We need the plate that closes the top of a welded wood-stove firebox. Flue gas at up to about 400 °C plate temperature sweeps its underside, and a fan blows room air over its top.

Measure from the middle of the front plate's outer face, y running back. The front plate is 5 mm thick and covers the roof's front edge. The side walls are 6 mm thick with inner faces at x ±298.5; the back wall's inner face is at y 457. The rear corners have a 6 mm inner radius. The walls end level, 32 mm below the jacket's top sheet, and at least 20 mm of that must stay free for air.

A flue collar, 153 mm bore and 161 mm outside, is welded on top with its axis at y 352. The 150 mm chimney liner drops into it and must not fall through. All joints are gas-tight. Quantity: 2,000 a year.

This plate has to stay flat while hot on one side and cooled on the other, and it must weld gas-tight to the walls. I make it from 8 mm S235, laser cut and painted with the weldment. Bending stiffness goes with thickness cubed, so it is 2.4 times as stiff as a plate of the walls' 6 mm. It still leaves 24 mm for the air above.

The outline is 603 × 455 mm. It covers half the thickness of the side and back walls, which leaves a 3 mm step along them for a corner weld from outside. The rear corners have a 9 mm radius, which follows the middle of the bent wall. The front edge butts against the front plate.

The flue hole is 143 mm across, 10 mm smaller than the collar's bore. The 5 mm ledge inside the collar stops the liner.

CAD program (FreeCAD, mm):

```python
"""Roof. x and y count as in the brief; z = 0 is the hearth, 542 mm below the plate's underside."""

import FreeCAD as App
import Part
from FreeCAD import Vector

THICK = 8
WALL = 6
PLATE = 5
JACKET_Y = 494
FLUE_Y = JACKET_Y - 142
FLUE_D = 143
BOX_X = 298.5
BOX_Y = 457
ROOF_Z = 542

# laps half of the wall, for a corner weld
roof = Part.makeBox(
    2 * BOX_X + WALL,
    BOX_Y - PLATE + WALL / 2,
    THICK,
    Vector(-BOX_X - WALL / 2, PLATE, ROOF_Z),
)
corners = [
    e for e in roof.Edges
    if e.BoundBox.ZLength > THICK / 2 and e.BoundBox.YMin > BOX_Y
]
roof = roof.makeFillet(1.5 * WALL, corners)

flue = Part.makeCylinder(FLUE_D / 2, THICK + 2, Vector(0, FLUE_Y, ROOF_Z - 1))
roof = roof.cut(flue)

result = roof
Part.show(result)
```
